- Purpose: close the top of a robot cell's side frame and hold up the roof's edge.
- It runs between a front and a rear post, both 50 mm square, with 851 mm between them. Their tops are level with the underside of the roof sheet.
- The roof weighs 30 kg and also rests on three other beams. During cleaning a person may press on the edge with 300 N.
- The side window is carried by the posts and lies flat on their outer side. Its top edge laps the lowest 4 mm of the beam, so nothing may stand out beyond the posts there.
- Wiped with ethanol.
- Two per cell, so 40 a year.

With a quarter of the roof's weight and the push taken together at mid-span, the load is about 375 N, and the bending moment is 375 x 851 / 4 = 80 N m. A 50 x 50 x 2 tube has a section modulus of about 5700 mm³, so the stress is 14 MPa.

A smaller tube would also be strong enough. The 50 mm square one lies flush with the posts on both sides, which gives the window a flat face and the roof a level seat, and its full outline can be welded to the posts. The beads on the top and the outer side are then ground flush.

It is stainless 304 for the cleaning fluid, sawn square at 851 mm. Since the posts carry the window, the beam needs no holes, and it can be fitted either way round.

The part in build123d (millimetres):

```python
"""Side top beam, drawn upright: its length runs along z, with its middle at the origin."""

from build123d import *

TUBE = 50
WALL = 2
TUBE_R = 3
FRONT_POST_Y, REAR_POST_Y = -436, 465
REAR_FACE = REAR_POST_Y - TUBE / 2  # of the rear post, toward the front post
SIDE_GAP = REAR_FACE - FRONT_POST_Y - TUBE / 2  # between the posts
CUT = Mode.SUBTRACT


def box_tube(w, h, z0, z1, wall=WALL):
    with BuildSketch(Plane.XY.offset(z0)) as section:
        RectangleRounded(w, h, TUBE_R)
        RectangleRounded(w - 2 * wall, h - 2 * wall, TUBE_R - wall, mode=CUT)
    extrude(section.sketch, z1 - z0)


with BuildPart() as beam:
    box_tube(TUBE, TUBE, -SIDE_GAP / 2, SIDE_GAP / 2)

result = beam.part
```
